A robot's forearm turns on this cross shaft at the end of the upper arm. The arm is symmetrical; distances are from its middle plane, to both sides.
- Bearings 6902 (bore 15 mm) from 84 to 91 mm. They and the parts between them must be held together endwise.
- Forearm plates with 15 mm bores, from 67 to 72 mm.
- Keyed pulleys, bore 15 mm, from 54 to 67 mm, with square-ended keys 5 x 5 x 12 mm.
- Bronze sleeves, bore 15.06 mm, turn on the shaft up to 54 mm.
- At peak, belts in the upper arm pull with 700 N at 60.5 mm and 330 N at 33.5 mm. One in the forearm pulls with 330 N at 46.5 mm, against the forearm's own plates. In the worst pose all belts pull the same way.
- Everything is slid on from the ends during assembly.
- Slow swings, greased for life. One an arm, 20 a year.

All the bores are 15 mm and everything slides on from the ends, so the shaft is one diameter from end to end, ground so that the bronze sleeves run on it directly.

Two keyseats, 3 mm deep and 17 mm long with round ends, lie under the pulleys and hold the 12 mm square-ended keys. Their inner ends, 52 mm out, are the weakest place. Each bearing carries 1,030 N and each forearm plate 330 N, so the bending there is 1,030 x 35.5 + 330 x 17.5 - 700 x 8.5 = 36,400 N mm. The seat leaves a section modulus of 259 mm³, which gives about 140 MPa. With a notch at that spot I want 42CrMo4 and not plain C45.

Grooves of 14.3 x 1.1 mm just outside the bearings take circlips, which hold the whole stack. Beyond each groove 1.4 mm of full diameter and a chamfer of 0.5 mm back the ring, so the shaft is 188 mm long. Ends and grooves are turned and the keyseats milled.

CAD program (CadQuery, mm):

```python
"""Elbow shaft."""

import cadquery as cq

BREAK = 0.5  # lead-in chamfer of turned edges
BEARINGS = {  # bore, outside, width, inner ring
    "6001": (12, 28, 8, 17.1), "6901": (12, 24, 6, 15.8), "6902": (15, 28, 7, 19.2), "6800": (10, 19, 5, 12.9), "688": (8, 16, 5, 10.6), "625": (5, 16, 5, 8.5)}
KEY_L = 12
ARM_KEY_W = 5
ARM_KEY_SUNK = 3
LINK_T = 5
UPPER_X = 78
ARM_SHAFT_D = 15
CLIP_GROOVE = (14.3, 1.1)
BELT_X = (13, 33.5, 46.5, 60.5)  # motor, upper arm and forearm belts of the wrist; elbow belt. The first passes between the two motors' pulleys


def keyseat(diameter, middles, width, length, sunk):
    """In a shaft, toward x."""
    return (
        cq.Workplane("YZ")
        .workplane(offset=diameter / 2 - sunk)
        .pushPoints([(0, z) for z in middles])
        .slot2D(length, width, 90)
        .extrude(diameter)
    )


BEARING_W = BEARINGS["6001"][2]  # the caps take a 6001 at the wrist, and a 6902 of the same outside at shoulder and elbow


def cross_shaft(plate):
    """Lies along z, with z = 0 in the arm's middle plane. Reaches through the bearing caps on the plates whose inner faces lie so far out, with a circlip outside each bearing."""
    clip = plate + LINK_T + BEARING_W
    groove, wide = CLIP_GROOVE
    shaft = (
        cq.Workplane("XY")
        .circle(ARM_SHAFT_D / 2)
        .extrude(clip + 3, both=True)
        .edges("%CIRCLE")
        .chamfer(BREAK)
    )
    for z in (-clip - wide, clip):
        ring = (
            cq.Workplane("XY", origin=(0, 0, z))
            .circle(ARM_SHAFT_D)
            .circle(groove / 2)
            .extrude(wide)
        )
        shaft = shaft.cut(ring)
    return shaft


ELBOW_SHAFT = cross_shaft(UPPER_X)
ELBOW_KEYS = (-BELT_X[3], BELT_X[3])
PULLEY_KEYSEAT_L = KEY_L + ARM_KEY_W

result = ELBOW_SHAFT.cut(keyseat(ARM_SHAFT_D, ELBOW_KEYS, ARM_KEY_W, PULLEY_KEYSEAT_L, ARM_KEY_SUNK))
```
